- Holds the charcoal fire in a jar-shaped oven, and is lifted out hot to be refilled.
- Datum: the axis, and the top of the firebrick it stands on.
- Round the foot: a cast ring, bore 157 mm at the brick, opening to 166 mm at its top, 20 mm up.
- Above: food baskets hang from 344 mm up and leave a clear circle of 213 mm, through which the basin passes. Allow 10 mm a side.
- Inside: a loose round grate, 164 mm across and 10 mm thick, with room for 3 litres of charcoal above it and for ash below.
- Air arrives from the side, through an inlet centred 60 mm up; at least 2,000 mm² must get in under the grate.
- A carrying strap, 15 × 3 mm, is welded to the wall.
- Load when carried: 40 N. Metal at about 450 °C.
- 1,000 a year.

The clear circle less 10 mm a side allows 193 mm, so the rim is 192 mm across. Stainless 304, 1.2 mm thick, stands the heat and keeps the basin light to carry.

It is spun in one piece over a stepped mandrel, and the step does the work of a separate grate support. The narrow foot, 138 mm across at the bottom, enters the cast ring with about 9 mm of play a side. At 40 mm up, the wall steps out into a ledge for the grate. Above the grate there are 3.5 litres, and below it a closed floor that keeps the ash. Both walls open toward the rim, so the basin comes off the mandrel, and a short flange stiffens the edge.

Eight 20 mm holes give 2,500 mm² of air. Their lower edges are 12 mm above the floor, so ash can gather before it blocks them. They are drilled in a jig.

The model, in FreeCAD:

```python
"""Basin. Heights count from the inside of its floor, 1.21 mm above the top of the firebrick."""

import FreeCAD as App
import Part
from FreeCAD import Vector

BASIN_T, BASIN_BEND, BASIN_H, LEDGE_Z, FLANGE_R = 1.21, 4, 192, 40, 96  # 3.5 litres over the grate: 1.5 kg of charcoal briquettes, for two hours
BASIN = [(0, 0), (68, 0), (71, LEDGE_Z), (87, LEDGE_Z), (90, BASIN_H), (FLANGE_R, BASIN_H)]  # inside: radius, height
AIR_HOLES, AIR_D, AIR_Z = 8, 20, 22


def basin_line(t):
    """The bends of the line that lies t outside the inside: start, middle and end of each arc."""
    points = [Vector(r, 0, z) for r, z in BASIN]
    bends = []
    for a, b, c in zip(points, points[1:], points[2:]):
        u, v = (b - a).normalize(), (c - b).normalize()
        n1, n2 = Vector(u.z, 0, -u.x), Vector(v.z, 0, -v.x)  # outward normals
        turn = 1 if u.cross(v).y < 0 else -1
        center = b - (n1 + n2) * (turn * BASIN_BEND / (1 + n1.dot(n2)))
        reach = turn * BASIN_BEND + t
        bends.append([center + n * reach for n in (n1, (n1 + n2).normalize(), n2)])
    return bends


profile = []
last = Vector(0, 0, 0)
for start, middle, end in basin_line(0):
    profile += [Part.LineSegment(last, start), Part.Arc(start, middle, end)]
    last = end
for corner in (Vector(FLANGE_R, 0, BASIN_H), Vector(FLANGE_R, 0, BASIN_H - BASIN_T)):
    profile.append(Part.LineSegment(last, corner))
    last = corner
for start, middle, end in reversed(basin_line(BASIN_T)):
    profile += [Part.LineSegment(last, end), Part.Arc(end, middle, start)]
    last = start
for corner in (Vector(0, 0, -BASIN_T), Vector(0, 0, 0)):
    profile.append(Part.LineSegment(last, corner))
    last = corner
wire = Part.Wire([line.toShape() for line in profile])
basin = Part.Face(wire).revolve(Vector(0, 0, 0), Vector(0, 0, 1), 360)

air_hole = Part.makeCylinder(AIR_D / 2, FLANGE_R, Vector(0, 0, AIR_Z), Vector(1, 0, 0))
for i in range(AIR_HOLES):
    basin = basin.cut(air_hole.rotated(Vector(0, 0, 0), Vector(0, 0, 1), i * 360 / AIR_HOLES))

result = basin
Part.show(result)
```
